Cooling air for the electronics of a small foam airplane passes an opening in its roof, and this part covers it. It sits in a flat recess about 6 mm deep, whose rear corners are rounded to a radius of 4 mm. Measured forward from the recess's rear edge, the recess is 46 mm wide at the edge and about 40 mm wide at 34 mm. The air opening in its floor is 28 mm wide and runs from 13 to 28 mm. A hatch that lifts off upward begins 35.5 mm ahead at floor level, and its end face leans back 29 degrees from vertical.

The part may stand up to 8 mm above the roof. It should pass air through at least 80 mm², with no gap wider than 2.5 mm, because the airplane lands in grass. It lives in full sun and carries no flight load. Yearly need: 3,000.

Sun and a visible place on the roof point to ASA, and 3,000 a year justifies an injection mould. The part is a shell with a nominal wall of 1.2 mm, 34 mm long and 11.5 mm high, whose rim stands on the recess's floor and is glued there.

Its sides lean inward toward the top, so it leaves the mould without slides. The front face leans back as well and follows the hatch's end, so the hatch lifts past it.

Seven slots at 4 mm pitch cross the front slope, above the opening. Each is 8.5 mm long and 1.8 mm wide at its root, and widens upward by 1 degree a side so that the cavity can form it. At the surface the slots are about 2 mm wide, under the 2.5 mm limit, and together they open a little over 100 mm². Bars of about 2 mm remain between them.

CAD program (CadQuery, mm):

```python
"""Vent cover.

Drawn where it stands on the airplane: x across from the middle, y aft, z up.
The recess's floor lies at z = 88.5 and its rear edge at y = 232.2.
"""

import math
import cadquery as cq

VENT_SEAT_Z = 88.5
VENT = [(VENT_SEAT_Z, 198, 232, 19, 22.8), (93.5, 200.5, 231.7, 18, 21.8), (98, 209, 231.3, 17, 19.5),
        (100, 216, 231, 11, 12)]  # z, front, rear, half widths
VENT_SLOTS, VENT_PITCH, VENT_SLOT_Y = 7, 4, (202.5, 211)
SHELL = 1.2


def vent_outline(z, front, rear, half_front, half_rear, inset=0):
    """The rounded outline at height z, with each side moved inward."""
    slope = (half_rear - half_front) / (rear - front)
    side = inset * math.hypot(1, slope)
    half_front += slope * inset - side
    half_rear -= slope * inset + side
    front, rear = front + inset, rear - inset
    line = cq.Wire.makePolygon(
        [(-half_front, front, z), (half_front, front, z), (half_rear, rear, z), (-half_rear, rear, z)],
        close=True,
    )
    return line.fillet2D(4.2 - inset, line.Vertices())


def vent_shell(inset=0):
    """The vent cover's outside, or the room so far inside it."""
    heights = [VENT[0][0] - 0.5 * bool(inset)] + [z - inset * k / 3 for k, (z, *sizes) in enumerate(VENT)][1:]
    return cq.Solid.makeLoft([vent_outline(z, *row[1:], inset) for z, row in zip(heights, VENT)])


slots = (
    cq.Workplane("XY", origin=(0, sum(VENT_SLOT_Y) / 2, VENT_SEAT_Z + 2))
    .rarray(VENT_PITCH, 1, VENT_SLOTS, 1)
    .slot2D(VENT_SLOT_Y[1] - VENT_SLOT_Y[0], 1.8, 90)
    .extrude(11, taper=-1)
)

cover = cq.Workplane(obj=vent_shell()).cut(cq.Workplane(obj=vent_shell(SHELL))).cut(slots)

result = cover
```
